- Moving half of a drone arm's fold. Datum: butt plane on the arm's axis, x outward.
- Carries a 31.75 mm tube that starts at x = 38.
- Fixed half: fork with an 11.2 mm gap, reaching 5 mm past the butt plane. Upright 5 mm spring pin at x = 0, y = 15.5. Swing 0 to 132 degrees, with a stop at each end.
- Lock sleeve round it: 43.4 mm bore, 45 degree seat from x = 28.5, then a 38.2 mm lip to x = 38. It slides 32 mm outward.
- A 34 x 2 mm O-ring seals under that lip.
- Hose guide, 38.2 mm bore, at x = 70 to 73.5.
- A 10.5 mm cable bundle passes through.
- Load: 118 N upward at x = 334. Spray and grit.
- 1,200 a year.

Most of the shape is round, so I turn it from 6061-T6 and mill the tongue, the folded stop and the pin hole. The sleeve slides on it and the pin turns in it, so it is hard anodised.

The 43.3 mm head fills the sleeve's bore and ends in a 45 degree cone, which centres the sleeve without play. Behind it a 38 mm collar lets the sleeve slide back and carries the hose guide.

The tongue is 11 mm thick, 0.2 mm less than the fork. The flat butt face is the open stop. A bevel at half of 132 degrees is the folded one.

An 18 mm passage, chamfered at the butt face, takes the cables. The tube is bonded in a 41 mm deep seat with 0.1 mm of glue all round, and cross screws pin it. The O-ring groove lies ahead of that seat, where 3.35 mm of wall remains. There 118 N x 300 mm gives 15 MPa.

The model, in CadQuery:

```python
"""Outer knuckle."""

import math
import cadquery as cq

TUBE_D = 31.75
BOND = 0.2
FOLD_RANGE, HINGE_Y = 132, 15.5
HINGE_PIN = 5
PIN_TIGHT = 0.03
LUG_R, LUG_ROOT_R, LUG_RELIEF = 5, 4.2, 8
TONGUE = 11
RELIEF_Y = 7.5
RELIEF_R = 3.4
PASSAGE_D, COLLAR_R, HEAD_R = 18, 19, 21.65
MOUTH = 1.2
SOCKET_R = (TUBE_D + BOND) / 2
OUTER_END, OUTER_SEAT, OUTER_PINS = 79, 38, (46, 58)
SHOULDER = 28.5                   # where the cone leaves the head
O_RING_SEAT_R = 17.35
O_RING_X = (33, 35.6)
OUTER_OUTSIDE = [(OUTER_END, COLLAR_R - 0.5), (OUTER_END - 0.5, COLLAR_R), (SHOULDER + HEAD_R - COLLAR_R, COLLAR_R),
                 (SHOULDER, HEAD_R), (-LUG_R, HEAD_R)]
OUTER_INSIDE = [(OUTER_END, SOCKET_R + 0.5), (OUTER_END - 0.5, SOCKET_R), (OUTER_SEAT, SOCKET_R), (OUTER_SEAT, 14),
                (21.5, 14), (16.5, PASSAGE_D / 2), (MOUTH, PASSAGE_D / 2), (0, PASSAGE_D / 2 + MOUTH), (-LUG_R, PASSAGE_D / 2 + MOUTH)]


def polar(r, degrees):
    return r * math.cos(math.radians(degrees)), r * math.sin(math.radians(degrees))


def ring(points):
    """A closed profile turned about the tube's axis."""
    return cq.Workplane("XY").polyline(points).close().revolve(360, (0, 0, 0), (1, 0, 0))


def hinge_side():
    """Seen along the pin, what a knuckle keeps: butt face, lug and the bevel that is the folded stop."""
    angle = 90 - FOLD_RANGE / 2
    bevel = polar(30, angle)
    # the ends of the round at the lug's root, on the bevel and on the lug
    reach = LUG_R + LUG_ROOT_R
    root = polar(math.sqrt(reach**2 - LUG_ROOT_R**2), angle)
    lug = polar(LUG_R, angle + math.degrees(math.asin(LUG_ROOT_R / reach)))
    return (
        cq.Workplane("XY")
        .moveTo(0, -30)
        .lineTo(90, -30)
        .lineTo(90, HINGE_Y + bevel[1])
        .lineTo(bevel[0], HINGE_Y + bevel[1])
        .lineTo(root[0], HINGE_Y + root[1])
        .tangentArcPoint((lug[0], HINGE_Y + lug[1]), relative=False)
        .threePointArc((-LUG_R, HINGE_Y), (0, HINGE_Y - LUG_R))
        .close()
    )


knuckle = ring([*OUTER_OUTSIDE, *reversed(OUTER_INSIDE)])
knuckle = knuckle.intersect(hinge_side().extrude(30, both=True))

# room for the fork on both sides of the tongue
relief = (
    cq.Workplane("YZ", origin=(LUG_RELIEF, 0, 0))
    .pushPoints([(RELIEF_Y + 15, s * (TONGUE / 2 + 15)) for s in (1, -1)])
    .rect(30, 30)
    .extrude(-20)
    .edges("|X")
    .fillet(RELIEF_R)
)
o_ring = ring([(O_RING_X[0], O_RING_SEAT_R), (O_RING_X[1], O_RING_SEAT_R), (O_RING_X[1], HEAD_R), (O_RING_X[0], HEAD_R)])
hinge_pin = cq.Workplane("XY").center(0, HINGE_Y).circle((HINGE_PIN + PIN_TIGHT / 3) / 2).extrude(50, both=True)
tube_pins = cq.Workplane("XZ").pushPoints([(x, 0) for x in OUTER_PINS]).circle(4 / 2).extrude(50, both=True)

result = knuckle.cut(relief).cut(o_ring).cut(hinge_pin).cut(tube_pins)
```
